- Holds the ring motor of an outdoor robot's wheel drive and one end of its shaft.
- Datum: the gearbox's back face, 68 mm in diameter, with a spigot 50 x 2. Distances run backwards from it.
- Stator: 50 outside, stack from 7 to 21; windings 45 in diameter reach 27.5.
- Shaft bearing 8 x 16 x 5, from 29 to 34.
- Brake, 46 in diameter, on a face at 35: three M3 on a 40 circle. Motor leads of 3.5 mm must pass beside it, on top.
- Four M4 tie screws on a 58 circle run from this face through the gearbox.
- A sealed cover, bore 68, slides on from behind as far as 20; two M3 screws hold it at 25, on opposite sides.
- The drive is fitted through a 78 mm hole.
- Motor torque: 0.67 N m at peak. Rain and dust outside.
- 320 a year.

Stator, shaft bearing and gearbox must share one axis, or the rotor runs off centre in its air gap. So I turn the part from 6061 bar and cut the 50.05 stator bore and the bearing seat in one chucking. The front of the stator bore also takes the gearbox's spigot.

The stack stops on a shoulder where the bore narrows to 47, which still clears the 45 mm windings. Glue holds it: 0.67 N m is 27 N at the bore, spread over 2,200 mm². The rear wall is 6 mm thick, enough for the bearing with a 1 mm lip behind it and for the brake's M3 threads.

The tie screw holes run the full 35 mm and leave 1.7 mm of metal to the stator. Outside, the body is 72 in diameter and passes the 78 hole. It steps down to 67.96 for the cover, with an O-ring groove and two M3 threads. An 8 mm hole at the top lets the leads out beside the brake. The part is anodised.

Between bare faces, rain can creep from the front joint to the stator, and along the tie screw holes to the brake. So before this part and the gearbox are screwed together, the front face gets a thin bead of flange sealant all round, outside the tie screw holes, where the faces meet over a ring 2.25 mm wide, within the gearbox's 0.5 mm chamfer. I choose a neutral-cure silicone, since anaerobic sealants cure poorly on anodised faces.

The gearbox's front face needs the same bead where it is screwed to the hub housing: the tie screw holes run on to there, the 0.5 mm gap round the gearbox lets rain in, and water would come back along the screws. I ask the hub housing's designer for it, on a ring of the same 2.25 mm. Without it, my own bead doesn't keep the brake dry.

CAD program (build123d, mm):

```python
"""Motor housing. The shaft runs along z: the gearbox's back face is at z = -54, backwards is -z, and the top is -x."""

import math
from collections import namedtuple
from build123d import *

PITCH = {3: 0.5, 4: 0.7, 5: 0.8, 6: 1, 14: 1}
CLEAR = {3: 3.4, 4: 4.5, 5: 5.5, 6: 6.6}
FIT = 0.04  # play of a pilot
BOND = 0.05  # glue line of a motor ring
PRESS = 0.02  # twice the interference of the shaft bearing in its seat
LEAD_IN = 0.5
WAYS = {"+X": (1, 0, 0), "-X": (-1, 0, 0), "+Y": (0, 1, 0), "-Y": (0, -1, 0), "+Z": (0, 0, 1), "-Z": (0, 0, -1)}
DOWN = (Align.CENTER, Align.CENTER, Align.MAX)


def sin(degrees):
    return math.sin(math.radians(degrees))


def cos(degrees):
    return math.cos(math.radians(degrees))


def tan(degrees):
    return math.tan(math.radians(degrees))


def ring_of(pcd, count, start=0):
    return [(pcd / 2 * cos(start + 360 * k / count), pcd / 2 * sin(start + 360 * k / count)) for k in range(count)]


def border(corners):
    """A closed wire through corners (x, y) or (x, y, radius)."""
    runs = []
    for before, here, after in zip(corners[-1:] + corners[:-1], corners, corners[1:] + corners[:1]):
        p, r = Vector(*here[:2]), here[2] if len(here) > 2 else 0
        a, b = (Vector(*before[:2]) - p).normalized(), (Vector(*after[:2]) - p).normalized()
        half = math.acos(max(-1, min(1, a.dot(b)))) / 2
        runs.append([p + a * (r / math.tan(half)), p + (a + b).normalized() * (r / math.sin(half) - r), p + b * (r / math.tan(half))] if r else [p])
    edges = []
    for run, following in zip(runs, runs[1:] + runs[:1]):
        if len(run) > 1:
            edges.append(Edge.make_three_point_arc(*run))
        if (following[0] - run[-1]).length > 1e-6:
            edges.append(Edge.make_line(run[-1], following[0]))
    return Wire(edges)


def sketch(corners, plane=Plane.XY):
    """The face inside such an outline, looking along the plane's normal."""
    face = Face(border(corners))
    return plane * (face if face.normal_at().Z > 0 else -face)


def box_of(x0, x1, y0, y1, r=0):
    return [(x0, y0, r), (x1, y0, r), (x1, y1, r), (x0, y1, r)]


Holes = namedtuple("Holes", "way level at d depth tap point ream sink", defaults=(0, False, False, 0))


def passing(m, way, level, at, depth, sink=0):
    return Holes(way, level, at, CLEAR[m], depth, sink=sink)


def tapped(m, way, level, at, depth, blind=True):
    return Holes(way, level, at, m - PITCH[m], depth + 3 * PITCH[m] * blind, (m, depth), blind)


def spots(way, level, at):
    """Places on a face, with z looking out of it."""
    k = "XYZ".index(way[1])
    return [Plane((*p[:k], level, *p[k:]), z_dir=WAYS[way]).location for p in at]


def mouths(holes, out=0):
    return [place * Pos(0, 0, out) for place in spots(*holes[:3])]


def drill(*sets):
    for holes in sets:
        with Locations(*mouths(holes)):
            Cylinder(holes.d / 2, holes.depth, align=DOWN, mode=Mode.SUBTRACT)
            if holes.tap:
                Cylinder(holes.tap[0] / 2, holes.tap[1], align=DOWN, mode=Mode.SUBTRACT)
            if holes.sink:
                Cone(0, holes.sink / 2, holes.sink / 2, align=DOWN, mode=Mode.SUBTRACT)
        if holes.point:
            with Locations(*mouths(holes, -holes.depth)):
                Cone(0, holes.d / 2, holes.d / 2 / tan(59), align=DOWN, mode=Mode.SUBTRACT)


def steps(start, *runs, hollow=False, edge=LEAD_IN):
    """A turned contour of (diameter, z), from start through runs of (diameter, end z), with its outer edges chamfered."""
    sense, points = -1 if hollow else 1, []
    for k, (d, end) in enumerate(runs):
        for z, way, other in ((runs[k - 1][1] if k else start, 1, k - 1), (end, -1, k + 1)):
            drop = sense * (d - runs[other][0]) / 2 if 0 <= other < len(runs) else 9
            c = min(edge, drop / 2)
            points += [(d - 2 * sense * c, z), (d, z + way * c)][::way] if c >= 0.15 else [(d, z)]
    return points


def turned(outside, inside=(), grooves=()):
    """Revolves the contours about z; grooves are (floor diameter, mouth diameter, z, z)."""
    inside = inside or [(0, outside[0][1]), (0, outside[-1][1])]
    revolve(sketch([(d / 2, z) for d, z in [*outside, *inside[::-1]]], Plane.XZ), Axis.Z)
    for floor, mouth, z0, z1 in grooves:
        revolve(sketch(box_of(floor / 2, mouth / 2 + math.copysign(0.1, mouth - floor), z0, z1), Plane.XZ), Axis.Z, mode=Mode.SUBTRACT)


Motor = namedtuple("Motor", "d bore rotor_d rotor_bore stack turns_d turns")
WHEEL_RINGS = Motor(50, 35, 33.8, 26, 14, 45, 4)
WHEEL_STACK = WHEEL_RINGS.stack
TIE_SCREWS = ring_of(58, 4, 45)
BRAKE_SCREWS = ring_of(40, 3)
MOTOR_BEARING = (8, 16, 5)
GEARBOX_BACK = -54  # this joint gets a bead of flange sealant outside the tie screws
GEARBOX_D = 68
WHEEL_STACK_Z = GEARBOX_BACK - 7 - WHEEL_STACK
MOTOR_WALL = -83
MOTOR_BACK = -89
COVER_MOUTH = -74
MOTOR_D = 72
COVER_SCREW_Z = -79
LEAD_WAY, LEAD_WAY_D = (-24.5, 0), 8  # the motor's leads come out beside the brake, at the top
MOTOR_HOUSING_OUTSIDE = steps(MOTOR_BACK, (GEARBOX_D - FIT, COVER_MOUTH), (MOTOR_D, GEARBOX_BACK))
MOTOR_HOUSING_INSIDE = steps(MOTOR_BACK, (13.5, MOTOR_WALL - MOTOR_BEARING[2]), (MOTOR_BEARING[1] - PRESS / 2, MOTOR_WALL), (47, WHEEL_STACK_Z), (WHEEL_RINGS.d + BOND, GEARBOX_BACK), hollow=True, edge=0.3)
MOTOR_HOUSING_GROOVES = [(65.7, GEARBOX_D - FIT, -86, -84)]  # O-ring 65 x 1.5
MOTOR_HOUSING_HOLES = [passing(4, "-Z", MOTOR_BACK, TIE_SCREWS, GEARBOX_BACK - MOTOR_BACK), tapped(3, "-Z", MOTOR_BACK, BRAKE_SCREWS, MOTOR_WALL - MOTOR_BACK, False),
                       Holes("-Z", MOTOR_BACK, [LEAD_WAY], LEAD_WAY_D, 10, point=True), *[tapped(3, way, s * GEARBOX_D / 2, [(0, COVER_SCREW_Z)], 5.5) for way, s in (("+Y", 1), ("-Y", -1))]]
outside = MOTOR_HOUSING_OUTSIDE
inside = MOTOR_HOUSING_INSIDE
grooves = MOTOR_HOUSING_GROOVES
holes = MOTOR_HOUSING_HOLES

with BuildPart() as piece:
    turned(outside, inside, grooves)
    drill(*holes)

result = piece.part
```
